- Head of a wooden duck on a music box; it holds two eyes and sits on the bill.
- Datum: the point where the neck pin crosses the head's long axis. x runs forward and 18 degrees downward, y sideways.
- Bill: a quarter-round wooden piece under the head, from x = -11 to x = 23, up to 7.5 mm in radius. Its two flat faces meet at a right angle on the x axis and are glued to the head.
- Neck pin: 3 mm steel, truly upright. It comes up through the bill and ends 2.5 mm above the datum.
- Eyes: black beads of 2.5 mm, each on a 0.9 mm stalk that ends 3.5 mm from the bead's centre. They should look set in, not stuck on.
- Knock from the front: 10 N.
- Machine-made, 20,000 a year.

Seen from above, this should be a smooth egg, so it is turned from beech dowel: 22 mm long, to end where the bill ends at the back, and 14.6 mm across.

The lowest quarter is milled out as a straight V notch from end to end, with its corner on the long axis. Its faces give about 230 mm² of glue against the bill, clear of the pin's hole. That matters because the pin enters the head by only 2.5 mm.

The pin's hole is 3.1 mm wide, tilted by 18 degrees to stand upright, and ends 0.5 mm beyond the pin so that glue has somewhere to go.

The eyes sit 4.8 mm ahead, 6.3 mm to each side and 0.4 mm above the axis. Each has a 2.6 mm seat that sinks the bead by a little more than half, with a 1 mm hole for its stalk. The notch is cut before drilling, and gives the jig a face to hold the head by.

The part in FreeCAD (millimetres):

```python
"""Duck head."""

import math

import FreeCAD as App
import Part
from FreeCAD import Vector

GLUE_PLAY = 0.1
NECK_IN_HEAD, STALK_HOLE_D, GLUE_ROOM = 2.5, 1, 0.5
DRILL_POINT = 0.3  # depth of a drilled seat's cone, in diameters


class Duck:
    """Sizes of the head, its neck pin and its eyes. The origin is the brief's datum, inside the head."""
    neck_d, neck_l = 3, 20  # a steel pin: a push on the bill would twist a wooden one off
    head_d, head_l, nod = 14.6, 22, 18
    eye_d, eye_at, eye_l = 2.6, Vector(4.8, 6.3, 0.4), 3.5


def egg_section(plane, d, length):
    """Half of an egg that is turned about x."""
    ellipse = Part.Ellipse(Vector(0, 0, 0), length / 2, d / 2)
    arc = Part.ArcOfEllipse(ellipse, 0, math.pi).toShape()
    axis = Part.LineSegment(Vector(-length / 2, 0, 0), Vector(length / 2, 0, 0)).toShape()
    face = Part.Face(Part.Wire([arc, axis]))
    face.Placement = plane
    return face


bird = Duck

point = DRILL_POINT * bird.eye_d
section_plane = App.Placement(Vector(0, 0, 0), App.Rotation(Vector(1, 0, 0), -45))
head = egg_section(section_plane, bird.head_d, bird.head_l).revolve(
    Vector(0, 0, 0), Vector(1, 0, 0), 270
)  # the lowest quarter is the bill's notch

neck_hole = Part.makeCylinder(
    (bird.neck_d + GLUE_PLAY) / 2,
    bird.neck_l,
    Vector(0, 0, NECK_IN_HEAD + GLUE_ROOM),
    Vector(0, 0, -1),
)
neck_hole.rotate(Vector(0, 0, 0), Vector(0, 1, 0), -bird.nod)

# each bead sits half sunk
eye_seat = Part.makeCone(
    0, bird.eye_d / 2, point, bird.eye_at - Vector(0, 2 * point, 0), Vector(0, 1, 0)
).fuse(
    Part.makeCylinder(
        bird.eye_d / 2,
        bird.head_d + point,
        bird.eye_at - Vector(0, point, 0),
        Vector(0, 1, 0),
    )
)
stalk_hole = Part.makeCylinder(
    STALK_HOLE_D / 2, bird.eye_l, bird.eye_at, Vector(0, -1, 0)
)

head = head.cut(neck_hole)
for tool in (eye_seat, stalk_hole):
    head = head.cut(tool).cut(tool.mirror(Vector(0, 0, 0), Vector(0, 1, 0)))

result = head
Part.show(result)
```
